This part carries a robot's arm on its turning base. The datum is the top face of a crossed roller ring, on the turning axis. The ring's inner race has a 35 mm bore, is 66 mm across, and has eight M4 threads on a 45 mm circle. Through the bore, 13 mm down, lies a servo's 34 mm horn with a 10 mm pilot boss, six M4 threads and three 4 mm dowels, all on a 24 mm circle. Two upright cheeks stand with inner faces 67 mm to either side, and hold the shoulder axis 80 mm ahead and 37 mm up. The arm tilts the joint with 48 N m. One cheek alone takes the shoulder's 42 N m, 70 at peak, and the servo turns the base with up to 70. A conduit clamp needs two M3 threads 20 mm behind the axis, 35 mm apart. Two a year.

The ring should take the tilt and the servo only the turning, so the part meets each on its own face. I mill it from 6061-T6, with spigot, pilot hole and outline in one set-up.

The plate is 80 x 134 x 10 mm. Under it, a pad 1 mm high and 58 mm across touches only the ring's inner race. A 34.96 mm spigot centres in the race and reaches the horn. The dowels sit in 4.15 mm holes filled with retaining compound, which leaves room for their scatter.

Each cheek bolts to an end with three M5 screws and two dowels 66 mm apart, reamed through both pieces together.

A window near each end saves weight and leaves two limbs, 10 x 10 mm and 16 mm long. Under 42 N m each carries 600 N, or 29 MPa in bending. Screw heads are sunk, so the top stays clear.

CAD program (CadQuery, mm):

```python
"""Turntable. z = 0 is the plate's underside, 1 above the roller ring's top face; x points ahead, to the shoulder."""

import math
import cadquery as cq

PITCH = {2.5: 0.45, 3: 0.5, 4: 0.7, 5: 0.8}
CLEAR = {2.5: 2.9, 3: 3.4, 4: 4.5, 5: 5.5}
PRESS = 0.01
WHEEL_R = 75.5
BELT_T = 4
LUG_H = 10.5
AXLE_Z = WHEEL_R + BELT_T + LUG_H
BASE_V = 94
SERVO_L = 118
HORN_H = 8
HORN_PCD = 24
HORN_PILOT = 10
HORN_PIN_DEPTH = 7.5
HORN_PIN_HOLE = 4.15  # in what a horn drives: room for the places of its dowels, filled with retaining compound
BASE_T = 6
ROLLER_BORE = 35
ROLLER_SPLIT = 66
ROLLER_H = 15
ROLLER_INNER_PCD = 45
BASE_Z = AXLE_Z + BASE_V
TABLE_Z = BASE_Z + BASE_T + ROLLER_H + 1
TABLE_L, TABLE_T, TABLE_SCREWS, TABLE_PINS, COUNTERBORE = 80, 10, (-22, 0, 22), (-33, 33), (8, 4.5)
PIN_D = 4
PIN_DEPTH = 8.5
CLAMP_X = -20
CLAMP_SCREWS = [(0, -17.5), (0, 17.5)]
FORK_HALF = SERVO_L / 2 + HORN_H
PIN_HOLE = PIN_D - 2 * PRESS


def polar(r, angle, about=(0, 0)):
    return about[0] + r * math.cos(math.radians(angle)), about[1] + r * math.sin(math.radians(angle))


def bolt_circle(pcd, count, start=0, about=(0, 0)):
    return [polar(pcd / 2, start + 360 * k / count, about) for k in range(count)]


def tapped(face, points, m, depth):
    """Blind threads, with the tapping drill three pitches deeper."""
    return (
        face.pushPoints(points).hole(m, depth)
        .pushPoints(points).hole(m - PITCH[m], depth + 3 * PITCH[m])
    )


HORN_PINS = bolt_circle(HORN_PCD, 3, 30)
TABLE_SPIGOT, TABLE_SPIGOT_R = TABLE_Z - BASE_Z - HORN_H, ROLLER_BORE / 2 - 0.02
TABLE_PAD, TABLE_PAD_R = TABLE_Z - BASE_Z - BASE_T - ROLLER_H, ROLLER_SPLIT / 2 - 4


def pinned(face, screws, m, depth, pins):
    """A row of threads and dowel holes in the edge of a plate."""
    return (
        tapped(face, [(x, 0) for x in screws], m, depth)
        .pushPoints([(x, 0) for x in pins]).hole(PIN_HOLE, PIN_DEPTH)
    )


# Its spigot is faced to fit, so that it meets the horn as the pad meets the roller ring
table = (
    cq.Workplane("XY")
    .box(TABLE_L, 2 * FORK_HALF, TABLE_T, centered=(True, True, False))
    .faces("<Z").workplane(origin=(0, 0, 0))
    .circle(TABLE_PAD_R).extrude(TABLE_PAD)
    .faces("<Z").workplane(origin=(0, 0, 0))
    .circle(TABLE_SPIGOT_R).extrude(TABLE_SPIGOT - TABLE_PAD)
    .faces("<Z").edges().chamfer(0.3)
)
windows = (
    cq.Workplane("XY")
    .pushPoints([(0, 41), (0, -41)])
    .rect(60, 16)
    .extrude(TABLE_T)
    .edges("|Z").fillet(6)
)
table = table.cut(windows)

screws = bolt_circle(HORN_PCD, 6) + bolt_circle(ROLLER_INNER_PCD, 8, 22.5)
table = (
    table.faces(">Z").workplane(origin=(0, 0, 0))
    .pushPoints(screws).cboreHole(CLEAR[4], *COUNTERBORE)
    .pushPoints([(0, 0)]).hole(HORN_PILOT)
    .pushPoints([(CLAMP_X + x, y) for x, y in CLAMP_SCREWS]).hole(3)
    .faces("<Z").workplane(origin=(0, 0, 0))
    .pushPoints([(x, -y) for x, y in HORN_PINS]).hole(HORN_PIN_HOLE, HORN_PIN_DEPTH)
)
for side in ("<Y", ">Y"):
    flank = table.faces(side).workplane(origin=(0, 0, TABLE_T / 2))
    table = pinned(flank, TABLE_SCREWS, 5, 11, TABLE_PINS)

result = table
```
